On top of a robot's shoulder, this part joins the housing to a lit ring. Its datum is the point where the barrel's axis meets the housing's seam, which slopes at 22°. The housing's rim there is an oval of 129.4 × 120 mm with a machined lip 3.6 mm high, and a foam seal to be squeezed to 2 mm. Parallel to the seam and 43.6 mm above it sits the lit ring, a 101.4 × 94 mm oval with a 2.2 mm wall, its centre 7.9 mm toward the high side. A ring-shaped LED board, 80 mm outside and 64 mm inside, is fixed there by three 2.2 mm tapping screws on a 72 mm circle, at 75°, 195° and 285° from the high side, anticlockwise from above. The lit ring is glued on, and a lid is glued on top of it. Three sprung screws in hollow posts under the lid draw it all down toward the housing. These posts and wires pass through the board's middle. Inside, an 84 mm disc lies square to the barrel, 26.6 mm up its axis. Hose jets and knocks are normal. 500 a year.

The shape is an oval shell that leans and tapers, with screw bosses on a sloping end. PC-ABS takes knocks, and moulding forms the whole part in one shot.

The mould opens square to the seam, not along the barrel. The three bosses, 5 mm across and 3 mm high, and their 1.7 mm pilot holes then need no slides, and the outside still tapers all round.

The wall is 2.2 mm, flush with the lit ring. Eight ribs inside land on the housing's lip and so set the seal's 2 mm gap. A 1.2 mm rib on top locates the lit ring. The end wall has a 64 mm opening for posts and wires; at the low side it clears the 84 mm disc by only about 1 mm. The gate sits on a stub inside the lit ring, where its mark is hidden.

CAD program (CadQuery, mm):

```python
"""Light collar. The origin is the centre of the end face under the lit ring, 43.6 mm over the seam; z is square to the seam, and x points to its high side."""

import math
import cadquery as cq

LEAD = 0.5  # lead-in chamfer
WALL = 5  # cast joint housings
SLANT = 22  # of the housing's seam and the collar's end face
STRETCH = 1 / math.cos(math.radians(SLANT))
CAP_WALL = 2.2
LIP_HEIGHT = 3.6
RIBS, RIB, RIB_DRAFT = 8, 1, 0.5  # on which the collar lands on the housing's lip
GASKET_GAP = 2
ROOT_RADIUS = 0.8  # inside corners of the mouldings
DRAFT = 1

# Rows: height over the seam, x of the centre, radius
CAP_FOOT = GASKET_GAP * STRETCH
COLLAR_ROWS = ((CAP_FOOT, 0, 60), (24, -4, 55), (47, -9, 47))
LIGHT_BOARD = (80, 64)  # outside and inside
LIGHT_SCREW_RADIUS, LIGHT_SCREW_ANGLES = 36, (75, 195, 285)
LIGHT_BOSS, LIGHT_PILOT = (5, 3), 1.7
LIGHT_RIB = 1.2  # locates the lit ring
GATE = 3
COLLAR_GATE_RADIUS = 43


def spaced(count, first=0):
    return [first + k * 360 / count for k in range(count)]


def circle(d, angles):
    return [(d / 2 * math.cos(math.radians(a)), d / 2 * math.sin(math.radians(a))) for a in angles]


def slant_point(height, x, y=0):
    """A point at that height over the housing's seam along the barrel's axis, in the frame of the end face."""
    rise, shift = height - COLLAR_ROWS[-1][0], x - COLLAR_ROWS[-1][1]
    return (shift * STRETCH + rise * math.sin(math.radians(SLANT)), y, rise / STRETCH)


def slanted(rows, edge=0):
    """A body lofted through slanted sections that look round along the barrel; edge rounds its end."""
    sections = [
        cq.Workplane("XY", origin=slant_point(height, x)).ellipse(r * STRETCH, r).val()
        for height, x, r in rows
    ]
    body = cq.Workplane(obj=cq.Solid.makeLoft(sections))
    if edge:
        body = body.faces(">Z").edges().fillet(edge)
    return body


def inset(rows, wall, floor=0):
    """The rows of the room inside a slanted body, under an end wall of that thickness."""
    (h0, x0, r0), (h1, x1, r1) = rows[-2:]
    back = floor * STRETCH / (h1 - h0)
    return [(h, x, r - wall) for h, x, r in (*rows[:-1], (h1 - floor * STRETCH, x1 + (x0 - x1) * back, r1 + (r0 - r1) * back))]


def stop_ribs(r):
    """They land on the housing's lip, and so set the gasket's squeeze."""
    length = 60
    spread = 2 * length * math.tan(math.radians(RIB_DRAFT))
    rib = (
        cq.Workplane("XY", origin=(WALL, 0, -LIP_HEIGHT))
        .rect(2 * WALL, RIB)
        .workplane(offset=length)
        .rect(2 * WALL + spread, RIB + spread)
        .loft()
        .intersect(cq.Workplane("XY").box(6 * WALL, 10 * RIB, length, centered=(True, True, False)))
    )
    landing = LIP_HEIGHT * STRETCH
    angles = spaced(RIBS, 180 / RIBS)
    ribs = cq.Workplane("XY")
    for angle, (x, y) in zip(angles, circle(2 * (r - WALL - LEAD), angles)):
        ribs = ribs.add(rib.rotate((0, 0, 0), (0, 0, 1), angle).translate(slant_point(landing, x, y)))
    return ribs


def light_rib(row, height, wall=LIGHT_RIB):
    """An oval rib that fits inside the light ring."""
    r = row[2] - CAP_WALL - 0.6
    return (
        cq.Workplane("XY")
        .ellipse(r * STRETCH, r)
        .ellipse(r * STRETCH - wall, r - wall)
        .extrude(height)
    )


def collar_skin():
    boss = cq.Solid.makeCone(LIGHT_BOSS[0] / 2 + 0.1, LIGHT_BOSS[0] / 2, LIGHT_BOSS[1])
    bosses = (
        cq.Workplane("XY")
        .pushPoints(circle(2 * LIGHT_SCREW_RADIUS, LIGHT_SCREW_ANGLES))
        .eachpoint(lambda loc: boss.moved(loc), True)
    )
    gate = cq.Solid.makeCone(
        GATE / 2,
        GATE / 2 + LIGHT_BOSS[1] * math.tan(math.radians(DRAFT)),
        LIGHT_BOSS[1],
        cq.Vector(COLLAR_GATE_RADIUS, 0, LIGHT_BOSS[1]),
        cq.Vector(0, 0, -1),
    )
    return (
        slanted(COLLAR_ROWS)
        .union(light_rib(COLLAR_ROWS[-1], LIGHT_RIB))
        .union(bosses)
        .union(cq.Workplane(obj=gate))
    )


def collar_room():
    opening = cq.Solid.makeCone(
        LIGHT_BOARD[1] / 2 + 0.2, LIGHT_BOARD[1] / 2, 2 * CAP_WALL, cq.Vector(0, 0, -2 * CAP_WALL)
    )
    pilots = (
        cq.Workplane("XY", origin=(0, 0, LIGHT_BOSS[1]))
        .pushPoints(circle(2 * LIGHT_SCREW_RADIUS, LIGHT_SCREW_ANGLES))
        .circle(LIGHT_PILOT / 2)
        .extrude(-6)
    )
    return (
        slanted(inset(COLLAR_ROWS, CAP_WALL, CAP_WALL), ROOT_RADIUS)
        .cut(stop_ribs(COLLAR_ROWS[0][2]))
        .union(cq.Workplane(obj=opening))
        .union(pilots)
    )


result = collar_skin().cut(collar_room())
```
